Under each jaw of a miniature gripper hangs a pin that runs in a forked lever, so that one jaw moves the other.

- The jaw is aluminium. Its hole is 2 mm H7, open at the underside with a 2.2 mm countersink, and breaks into a guide rod's passage; the rod itself runs 2.2 mm up.
- The lever is hardened steel, 1.5 mm thick, and its top lies 0.3 mm below the jaw. Its fork will be cut to suit the pin, up to 3 mm wide.
- A fixed floor lies 1.8 mm below the jaw. At both ends of the stroke the wall round it comes within 1.4 mm of the hole's axis.
- Side load: 24 N as the jaws close and far less, the other way, as they open, with sliding in the fork for 2 million cycles.
- The jaw is lowered onto the lever by hand, so the pin has to find its fork.
- Quantity: 6,000 a year.

With so little height the pin touches its fork over only about 1 mm. At 24 N on a radius of 1.3 mm that makes √(24 × 113,000 / (π × 1.05 × 1.3)) = 800 MPa. So it is bearing steel, turned soft, then hardened and ground.

The nose is 2.6 mm across, thicker than the shank. The larger radius lowers the contact pressure, and the step forms a shoulder that stops on the jaw's underside and sets the depth when the pin is pressed in. The nose is 1.6 mm long and ends 0.2 mm above the floor; its side clears the wall by 0.1 mm. A 0.25 mm chamfer leads it into the fork.

The shank is 2.02 mm for a press fit in the 2 mm hole. Its 2 mm length uses the depth there is and stays 0.2 mm clear of the rod.

CAD program (CadQuery, mm):

```python
"""Jaw pin. The shoulder lies at z = 0, with the shank above it and the nose below."""

import cadquery as cq

PIN_D = 2  # the jaw's hole, reamed H7
PIN_PRESS = 0.02  # the shank over its hole: twice the H7 tolerance
PIN_LEAD = 0.15  # leads the shank into its hole
JAW_PIN_D = 2.6  # its nose, whose shoulder stops on the jaw's underside
JAW_PIN_NOSE = 1.6
JAW_PIN_SHANK = 2  # pressed into the jaw
JAW_PIN_LEAD = 0.25  # leads the nose into its fork

shank = (
    cq.Workplane("XY")
    .circle((PIN_D + PIN_PRESS) / 2)
    .extrude(JAW_PIN_SHANK)
    .faces(">Z")
    .edges()
    .chamfer(PIN_LEAD)
)
nose = (
    cq.Workplane("XY")
    .circle(JAW_PIN_D / 2)
    .extrude(-JAW_PIN_NOSE)
    .faces("<Z")
    .edges()
    .chamfer(JAW_PIN_LEAD)
)
pin = shank.union(nose)

result = pin
```
